A fork truck lowers a tool pallet onto a table, and the driver cannot place it closely. We need guides at the table's edge that bring it in. Take the rim's top as height 0 and the pallet's edge, when it is in place, as the other datum.

- The rim is painted mild steel and ends 30 mm outside the pallet's edge. Beyond that the space is free.
- The pallet's edge is a steel tube 40 high.
- Two locating pins, 36 high, then take over. They catch the pallet if it is within 10 mm.
- The driver sets down up to 25 mm off.
- A creeping truck can push with 2 kN at the guide's top.

Four guides go on each table, 80 a year.

The guide must catch 25 mm of error and hand over less than 10. I cut it from 12 mm S235 plate by laser, since the whole job lies in the outline, and weld it to the rim.

Its inner face stands 4 mm from the pallet's edge and is upright for 40 mm. On this side the pallet is therefore within 4 mm before it meets the 36 mm pins. Above that the face leans back 26 mm over a height of 50, so it catches a pallet 30 mm off.

The foot is 26 wide, which just fills the rim outside the gap. Above it the back leans out to 46, so that 20 mm of metal remains at the top. The foot is the weakest section: 2000 N × 90 mm / (12 × 26² / 6) = 133 MPa, against a yield of 235. The weld must be as strong as that: plain fillets with a 4 mm throat along the foot's two sides would bear 2000 N × 90 mm / (2 × 4 × 26² / 6) = 200 MPa. So both sides of the foot are bevelled with a grinder after cutting and welded through the full 12 mm, and no bead may stand in the 4 mm gap. Tumbling takes off the sharp edges.

The part in FreeCAD (millimetres):

```python
"""Pallet ramp: the guide's outline in x and y, its thickness along z.

x runs outward from the inner face, which stands 4 mm outside the pallet's edge; y is the height above the rim's top.
"""

import FreeCAD as App
import Part
from FreeCAD import Vector

RAMP = [(0, 0), (26, 0), (46, 60), (46, 90), (26, 90), (0, 40)]
RAMP_T = 12


def polygon(points):
    corners = [Vector(x, y, 0) for x, y in points]
    return Part.Face(Part.makePolygon(corners + corners[:1]))


outline = polygon(RAMP)

result = outline.extrude(Vector(0, 0, RAMP_T))
Part.show(result)
```
